Design the shaft between the inside knob of a privacy cylinder and its cam. Measure along the axis from mid-cylinder.

- **Housing:** 13 mm bore from 5 to 33, then a 14.3 mm recess to the face at 35.
- **Cam:** 13.1 mm pocket, floor at 1.25, rim at 4.25.
- **Clip:** 0.5 thick, on a 12 mm diameter, bearing outward at 5; end play 0.25.
- **Coupling bar:** 3 × 9.5 mm, square to the lug, ending at 5.4 with a 10 mm end radius.
- **Knob:** seats at 35.4; bore 8 mm, 16 deep, mouth chamfered 0.4. An M5 × 6 screw with a 3.5 mm flat point, at 44.4 on the lug side, must end below a 19.4 mm diameter.
- **Detent:** a 3 mm ball, pushed by 4.4 N at 20 from the leg side. It must click every quarter turn, once with the lug down.

Torque 1.2 Nm; free turning under 0.1. Greased, damp indoor air. 20,000 a year.

One piece of C360 bar does it all: turned first, then milled and spotted, then plated with black nickel.

The journal is 12.92 mm, and a 14 mm collar stops it on the recess floor and carries the knob 0.4 clear of the housing. The clip groove starts at 4.25. The 3.2 mm drive slot has a round floor of 10 mm radius, so that its 4 mm depth does not break that groove.

Four conical seats, 0.8 deep with a 118 degree drill point, lie at 20. The ball drops 0.55 mm into each, and its hold is about 4.4 × 0.6 × 7.4 = 20 N·mm, well under the 0.1 Nm limit.

The stem is 7.92 mm and 14 long, with a 0.4 root radius that the knob's chamfer clears. Its flat lies 3.2 from the axis, so the screw ends at 9.2, below the surface. The flat is 6 long, closed at both ends, and so also keeps the knob from sliding off.

CAD program (CadQuery, mm):

```python
"""Thumb rotor. z = 0 is its inner end, 1.55 from mid-cylinder; z runs toward the knob, and the lug side is -y."""

from math import radians, tan
import cadquery as cq

LENGTH = 70
WINDOW_W = 10
RECESS_D = 14.3
BORE_D, RECESS_DEPTH = 13, 2
WEB_T = 2.5
BAR_T = 3
BAR_PLAY = 0.2
DRIVE_SLOT_W, DRIVE_SLOT_DEPTH, DRIVE_SLOT_R = BAR_T + BAR_PLAY, 4, 10  # its round floor runs out short of the clip groove
GROOVE_D, GROOVE_W, END_PLAY = 12, 0.6, 0.25  # the end play stays within 0.07 to 0.35, plated and at the tolerances
CLIP_T = 0.5
PLAY = 0.08  # on journals and stem; the plating takes up to half of it
JOURNAL_D, RELIEF_D, LEAD_IN, ROOT_R = BORE_D - PLAY, 12.5, 0.4, 0.4
HEAD_D = RECESS_D - 0.3
RECESS_AT = LENGTH / 2 - RECESS_DEPTH
ROTOR_AT = WEB_T / 2 + 0.3  # from mid-cylinder to the rotor's inner end
JOURNAL_L = RECESS_AT - ROTOR_AT
GROOVE_AT = WINDOW_W / 2 - END_PLAY - CLIP_T - ROTOR_AT
KNOB_GAP = 0.4
KNOB_BORE_D = 8
SET_AT = 9
STEM_D, STEM_L, FLAT_L, FLAT_R = KNOB_BORE_D - PLAY, 14, 6, 3.2
STEM_AT = JOURNAL_L + RECESS_DEPTH + KNOB_GAP
DETENT_AT = 20
SEATS, SEAT_DEPTH, POINT_ANGLE = 4, 0.8, 118
POINT_SLOPE = tan(radians(POINT_ANGLE / 2))


def rotor_body(head_l):
    """Journal, head, clip groove, relief under the head, and drive slot."""
    journal = cq.Workplane("XY").circle(JOURNAL_D / 2).extrude(JOURNAL_L).faces("<Z").edges().chamfer(LEAD_IN)
    head = cq.Workplane("XY", origin=(0, 0, JOURNAL_L)).circle(HEAD_D / 2).extrude(head_l)
    grooves = (
        cq.Workplane("XZ")
        .pushPoints([(GROOVE_D / 2, GROOVE_AT), (RELIEF_D / 2, JOURNAL_L - GROOVE_W)])
        .rect(1, GROOVE_W, centered=False)
        .revolve(360, (0, 0, 0), (0, 1, 0))
    )
    drive_slot = (
        cq.Workplane("XZ")
        .center(0, DRIVE_SLOT_DEPTH - DRIVE_SLOT_R)
        .circle(DRIVE_SLOT_R)
        .extrude(DRIVE_SLOT_W / 2, both=True)
    )
    return journal.union(head).cut(grooves).cut(drive_slot)


stem = cq.Workplane("XY", origin=(0, 0, STEM_AT)).circle(STEM_D / 2).extrude(STEM_L)
root_reach = STEM_D / 2 + 0.1
rotor = (
    rotor_body(STEM_AT - JOURNAL_L)
    .union(stem)
    .faces(">Z")
    .edges()
    .chamfer(LEAD_IN)
    .edges(
        cq.selectors.BoxSelector(
            (-root_reach, -root_reach, STEM_AT - 0.1),
            (root_reach, root_reach, STEM_AT + 0.1),
            boundingbox=True,
        )
    )
    .fillet(ROOT_R)
)

# flat for the set screw
flat = cq.Workplane("XZ", origin=(0, -FLAT_R, STEM_AT + SET_AT)).rect(STEM_D, FLAT_L).extrude(STEM_D)
rotor = rotor.cut(flat)

# detent seats, one with the lug down
seat = cq.Solid.makeCone(0, POINT_SLOPE, 1, cq.Vector(0, 0, 0), cq.Vector(1, 0, 0))
seats = (
    cq.Workplane("XY", origin=(0, 0, DETENT_AT - ROTOR_AT))
    .polarArray(JOURNAL_D / 2 - SEAT_DEPTH, 0, 360, SEATS)
    .eachpoint(lambda loc: seat.moved(loc), useLocalCoordinates=True)
)
rotor = rotor.cut(seats)

result = rotor
```
